- Sets a capo's pressure: turned by finger and thumb, it pushes up the end of a leaf spring.
- Datum: a flat seat in the lever, 6.2 mm across. Above it is an M4 x 0.7 thread, 4.1 mm long.
- The tip stands 7.4 mm above the seat at mid setting. It must go 1.65 mm lower, and 1.4 mm higher but no further, or the leaf is overbent.
- The tip bears in a shallow dimple with a 1.3 mm flat.
- A coil spring between the seat and the screw's head holds the setting: 4.6 mm inside diameter, 11 mm free, 3.6 mm solid. It should be about 7 mm long at mid setting, and be kept straight.
- Thrust up to 210 N, with up to 80 N sideways at the tip.
- Sweat; in full view; 100,000 a year.

Everything on this screw is round except the grip, so it is turned in one chucking from C360 brass rod drawn with its knurl, then nickel plated. The head is 9.6 mm across and 3.3 mm high, with 24 flutes 0.3 mm deep.

Below the head is a plain collar, 4.4 mm in diameter, that guides the spring. At mid setting the head is 7.1 mm from the seat and the collar is 5.7 mm long, so it lands after 1.4 mm, exactly two turns. The leaf is protected without another piece, and the spring never closes solid.

A relief of 3.0 x 1.2 mm lets the threading tool run out. The thread then reaches a domed tip, 14.5 mm from the head, which can rock in the dimple as the leaf tilts.

The sideways force is the harder load: 80 N x 4.7 mm above the lever, on a core of about 3.1 mm, gives 130 MPa.

CAD program (CadQuery, mm):

```python
"""Thumbscrew, tip up. Origin under its head; at mid setting the lever's seat is at Z = 7.1."""

import math

import cadquery as cq

SCREW_D, SCREW_LENGTH, SCREW_DOME = 4, 14.5, 1.2
RELIEF_D = 3
RELIEF_WIDTH = 1.2
COLLAR_D, COLLAR_LENGTH = 4.4, 5.7  # it guides the spring, and stops on the lever before the leaf is overbent
THREAD_START = COLLAR_LENGTH + RELIEF_WIDTH
KNOB_D = 9.6
KNOB_HEIGHT = 3.3
KNOB_EDGE = 0.5
FLUTES, FLUTE_WIDTH, FLUTE_DEPTH = 24, 0.8, 0.3

# The dome is a spherical cap, centred on the screw's axis
dome_radius = ((SCREW_D / 2) ** 2 + SCREW_DOME**2) / (2 * SCREW_DOME)
dome_mid = (SCREW_D / 4, SCREW_LENGTH - dome_radius + math.sqrt(dome_radius**2 - (SCREW_D / 4) ** 2))

shank = (
    cq.Workplane("XZ")
    .polyline([
        (0, 0), (COLLAR_D / 2, 0), (COLLAR_D / 2, COLLAR_LENGTH),
        (RELIEF_D / 2, COLLAR_LENGTH), (RELIEF_D / 2, THREAD_START),
        (SCREW_D / 2, THREAD_START), (SCREW_D / 2, SCREW_LENGTH - SCREW_DOME),
    ])
    .threePointArc(dome_mid, (0, SCREW_LENGTH))
    .close()
    .revolve(360, (0, 0, 0), (0, 1, 0))
)

flute = (
    cq.Workplane("XY")
    .polyline([(-FLUTE_DEPTH, 0), (FLUTE_DEPTH, -FLUTE_WIDTH), (FLUTE_DEPTH, FLUTE_WIDTH)])
    .close()
    .extrude(KNOB_HEIGHT, both=True)
    .val()
)
flutes = cq.Workplane("XY").polarArray(KNOB_D / 2, 0, 360, FLUTES).eachpoint(lambda loc: flute.moved(loc))

knob = (
    cq.Workplane("XY")
    .circle(KNOB_D / 2)
    .extrude(-KNOB_HEIGHT)
    .edges("%CIRCLE")
    .fillet(KNOB_EDGE)
    .cut(flutes)
)

result = knob.union(shank)
```
